Inside a pipe robot's hull, an air hose runs along the axis about which the arm rolls by 200 degrees to each side. Two electric leads twist round it. This part holds the fixed ends of all three.

Datum: the roll axis, seen from behind, near side left.

- Hose: a G1/4 swivel in front and a G1/4 fitting behind, both on the axis, each with 7 mm of thread. Air at up to 8 bar.
- Leads of 4.5 and 3 mm, in slit grommets made for a 3 mm wall with holes of 8 and 6.5 mm, beside the hose.
- Hull: roof 48 above, near wall 45 to the left. Screws come from outside through both. The part goes in from behind, through a hatch flush with both, its corner rounded to 12.
- A motor ends 1 mm in front, centred 24 left and 27 above; its lead leaves rearwards.
- Other leads pass 16 to 34 left, from 5 above to 17 below.
- Gears start 31 to the right; a gearmotor's top lies 15 below.
- 40 a year.

The load is small: hose pull and the twist of two leads. Position matters more, because the swivel must sit on the roll axis or the hose will be bent round with every roll. I mill a 16 mm aluminium plate that seats on roof and near wall and takes one M4 screw from each. Its corner radius of 13 mm clears the hatch's 12.

One G1/4 thread goes right through. The two fittings use 14 of its 16 mm, so the plate itself is the air joint and needs no cross drilling.

The grommets sit 15.5 mm from the axis, one above and one to the right. The plate is too thick for them, so each hole is counterbored from behind down to a 3 mm web. A 14 mm hole behind the motor passes its lead.

The lower left is cut away for the passing leads. The plate ends 24 mm to the right and 13 mm below, clear of gears and gearmotor.

The model, in build123d:

```python
"""Shaft support. Holds the air swivel on the roll axis, and the fixed ends of the two leads that wind round the hose."""

from math import cos, radians, sin
from build123d import *

REAR = (1, 0, 0)
FAR = (0, 1, 0)
UP = (0, 0, 1)
HANGING = (Align.CENTER, Align.CENTER, Align.MAX)


def at(x, y, z, way=UP, turn=0):
    """A place whose z points along way; turn is counted about it from +x, or from +y where way is along x."""
    return Location(Plane((x, y, z), x_dir=FAR if abs(way[0]) == 1 else REAR, z_dir=way)) * Rot(0, 0, turn)


def beside(x, y, z, side, turn=0):
    """A place y from the middle on that side, facing out; turn is counted from the rear over the top."""
    return at(x, side * y, z, (0, side, 0), -side * turn)


def polar(r, angle):
    return r * cos(radians(angle)), r * sin(radians(angle))


def within(frame, places):
    """The places as the piece that stands at frame sees them."""
    return [frame.inverse() * place for place in places]


def sunk(places, depth):
    return [place * Pos(0, 0, -depth) for place in places]


PITCH = {2.5: 0.45, 3: 0.5, 4: 0.7, 5: 0.8, 6: 1, 8: 1.25, 10: 1.5}
G14, G14_PITCH = 13.16, 1.337  # ISO 228 G1/4
LEAD_D = 3
HULL_TOP = 146
HULL_Y = 57  # half the width
ROOM_Y = 45
ROOM_TOP = 136
ROOM_R = 12
ROLL_Z = 88
SUPPORT_X, SUPPORT_T = 199, 16
SUPPORT_SCREW_X = SUPPORT_X + 5
WALL_SCREWS = [beside(SUPPORT_SCREW_X, HULL_Y, 111, -1), beside(167, HULL_Y, 50, -1)]
ROLL_MODULE = 1.25
ROLL_TEETH = 44
ROLL_PINION = 13
PLATE_X = 37
PINION_PLATE_X = 9
ROLL_MOTOR_ANGLE = 131.5
ROLL_MOTOR = polar(ROLL_MODULE * (ROLL_TEETH + ROLL_PINION) / 2, ROLL_MOTOR_ANGLE)
PLATE_AT, PINION_PLATE_AT, SUPPORT_AT = (at(x, 0, ROLL_Z, REAR) for x in (PLATE_X, PINION_PLATE_X, SUPPORT_X))
FEED_AT = at(SUPPORT_X + SUPPORT_T, 0, ROLL_Z, REAR)
SERVO_LEAD_D, GROMMET = 4.5, (5.5, 3.5, 3)  # the leads of roll and lift; a grommet's flange and hole over its lead, and its web
GROMMETS = [at(*polar(15.5, angle), 0) for angle in (-15, 90)]  # for the lift lead and the camera lead
ROOF_SCREW = at(SUPPORT_SCREW_X, -26, HULL_TOP)


def outline(plane, corners):
    """A face through the corners (u, v) or (u, v, c): c > 0 chamfers the corner, c < 0 rounds it."""
    with BuildSketch(plane) as sketch:
        Polygon(*[corner[:2] for corner in corners], align=None)
        for u, v, c in (corner for corner in corners if len(corner) == 3):
            vertex = sketch.vertices().sort_by_distance((u, v, 0))[0]
            chamfer(vertex, c) if c > 0 else fillet(vertex, -c)
    return sketch.sketch


def drilled(places, d, depth):
    with Locations(*places):
        Cylinder(d / 2, depth, align=HANGING, mode=Mode.SUBTRACT)


def tapped(places, d, depth, pitch=None, through=False):
    """A thread; in a blind hole the tap drill goes two pitches deeper."""
    pitch = pitch or PITCH[d]
    drilled(places, d, depth)
    if not through:
        drilled(places, round(d - pitch, 1), depth + 2 * pitch)


WALL = HULL_Y - ROOM_Y
ROOF = HULL_TOP - ROOM_TOP

top, (flange, hole, web) = ROOM_TOP - ROLL_Z, GROMMET
with BuildPart() as support:
    extrude(outline(Plane.XY, [(-ROOM_Y, top, -ROOM_R - 1), (-ROOM_Y, 12, -4), (-16, 6, -7), (-16, -13, -8), (24, -13, -8), (24, top, 1)]), SUPPORT_T, dir=UP)
    tapped(within(SUPPORT_AT, [FEED_AT]), G14, SUPPORT_T, G14_PITCH, through=True)
    for place, lead in zip(GROMMETS, (SERVO_LEAD_D, LEAD_D)):
        drilled(sunk([place], -SUPPORT_T), lead + flange + 1, SUPPORT_T - web)
        drilled(sunk([place], -web), lead + hole, web)
    drilled([at(*ROLL_MOTOR, SUPPORT_T)], 14, SUPPORT_T)  # for the roll motor's lead
    tapped(within(SUPPORT_AT, sunk(WALL_SCREWS[:1], WALL)), 4, 9.5)
    tapped(within(SUPPORT_AT, sunk([ROOF_SCREW], ROOF)), 4, 11.2)

result = support.part
```
